A 710 g indoor drone lands on hard floors and must not slide or rattle there. Under each side of its front is a round stub, 8.2 mm across, whose flat end must stand 6 mm above the floor; from the middle of that end a peg, 3.0 mm thick and 3 mm long, points down. Design what goes on it, for glueing: it carries up to 3.5 N at rest and more in a landing, between -20 and 50 °C, and 3,000 are needed a year.

Grip and a soft landing ask for rubber. EPDM stays elastic at -20 °C, and the simple shape can be pressed from a weighed charge in an open-and-shut mould.

The foot is a cone 6 mm high. Its top matches the stub's 8.2 mm, and it narrows to 6.4 mm at the floor, so that it leaves the mould easily. A radius of 0.8 mm rounds the lower edge and leaves a flat about 5 mm across. There 3.5 N makes 3.5 / 20 = 0.18 MPa, which presses the rubber only slightly.

The hole is 3.06 mm wide and 3.2 mm deep. That gives the glue 0.03 mm round the peg and 0.2 mm at its end, and the stub's face still seats. Below the hole, 2.8 mm of solid rubber takes the landing.

CAD program (CadQuery, mm):

```python
"""Front foot."""

import cadquery as cq

FRONT_FOOT = (6, 8.2, 6.4)
FOOT_PEG = 3


def foot(high, top, bottom):
    return (
        cq.Workplane("XZ")
        .polyline([(0, 0), (bottom / 2, 0), (top / 2, high), (0, high)])
        .close()
        .revolve(360, (0, 0), (0, 1))
        .faces("<Z")
        .edges()
        .fillet(0.8)
        .faces(">Z")
        .workplane(origin=(0, 0, high))
        .hole(2 * (FOOT_PEG / 2 + 0.03), 3.2)
    )


result = foot(*FRONT_FOOT)
```
